In a tube cutter's rear chuck this part joins the drive gear to the bearing's turning ring and lets compressed air through. Datum is the ring's rear face, z to the rear. The ring has a 90 mm bore and is 25 mm wide, with eight 9 mm holes on a 112 mm circle; beyond it lies the chuck's quill, with M8 threads on the same circle. The gear, 30 mm wide with a 90 mm bore and the same holes, must sit with its front face at z 35. Between the two, the part turns inside a 146 mm opening. At the rear a rotary union screws in with an M20 thread, 15 mm long, and two 6 mm air hoses run forward through the middle. Peak torque is 465 N·m. Yearly quantity 120.

Everything here has to run true to one axis, so I turn it from C45 bar. The body is 134 mm across, 6 mm clear of the opening all round, and 35 mm long, which puts the gear where it belongs. A 5 mm spigot centres it in the bearing ring and a 30 mm boss centres the gear. Both are turned to 90 h6 (89.978 to 90.000 mm) for the 90 mm bores, with 1 mm chamfers to start them; the model has them at 89.99 mm. A plain 89.9 mm is too loose to run true: 0.1 mm of play at each lets the gear sit up to 0.1 mm off the axis, a run-out of 0.2 mm. I ask the gear's designer for a 90 H7 bore (90.000 to 90.035 mm). The ring's bore, like any bearing's, is at most 90.000 mm, so the gear sits at most (0.022 + 0.057) / 2 = 0.04 mm off the axis, a run-out of 0.08 mm.

Eight long M8 screws clamp gear, hub, ring and quill in one stack. At about 17 kN each and a friction of 0.12 they hold 8 x 17,000 x 0.12 x 0.056 = 910 N·m, nearly twice the peak, so no key is needed.

The through bore is 17.5 mm. That passes both hoses and is also the core size for the M20 thread, which is 20 mm deep. It is blackened.

The model, in CadQuery:

```python
"""Rear hub. Here z = 0 lies 20 mm behind the bearing ring's rear face, which is at z = -20; the gear's front face is at z = 15."""

import cadquery as cq

GEAR_FACE = 30
GEAR_HUB_L = 35
UPRIGHT_T = 20
REAR_BEARING = (90, 142, 210, 25, 112, 187, 8)
REAR_HUB_D = 134
REAR_GEAR_BORE = 90
SPIGOT_L = 5
SPIGOT_PLAY = 0.005  # on the radius: spigot and boss are drawn at 89.99, within 90 h6
CLEARANCE_HOLE = 9  # M8

spigot = REAR_BEARING[0] / 2 - SPIGOT_PLAY
boss = REAR_GEAR_BORE / 2 - SPIGOT_PLAY

# From the teeth to a spigot in the bearing's inner ring
hub = (
    cq.Workplane("XY", origin=(0, 0, -UPRIGHT_T))
    .circle(REAR_HUB_D / 2)
    .extrude(GEAR_HUB_L)
    .faces("<Z")
    .workplane()
    .circle(spigot)
    .extrude(SPIGOT_L)
    .faces("<Z")
    .edges()
    .chamfer(1)
)

hub = (
    hub.faces(">Z")
    .workplane(origin=(0, 0, 0))
    .circle(boss)
    .extrude(GEAR_FACE)
    .faces(">Z")
    .edges()
    .chamfer(1)
)

hub = (
    hub.faces(">Z")
    .workplane(origin=(0, 0, 0))
    .cboreHole(17.5, 20, 20)  # M20 for the rotary union
    .faces(">Z")
    .workplane(origin=(0, 0, 0))
    .polarArray(REAR_BEARING[4] / 2, 22.5, 360, 8)
    .hole(CLEARANCE_HOLE)
)

result = hub
```
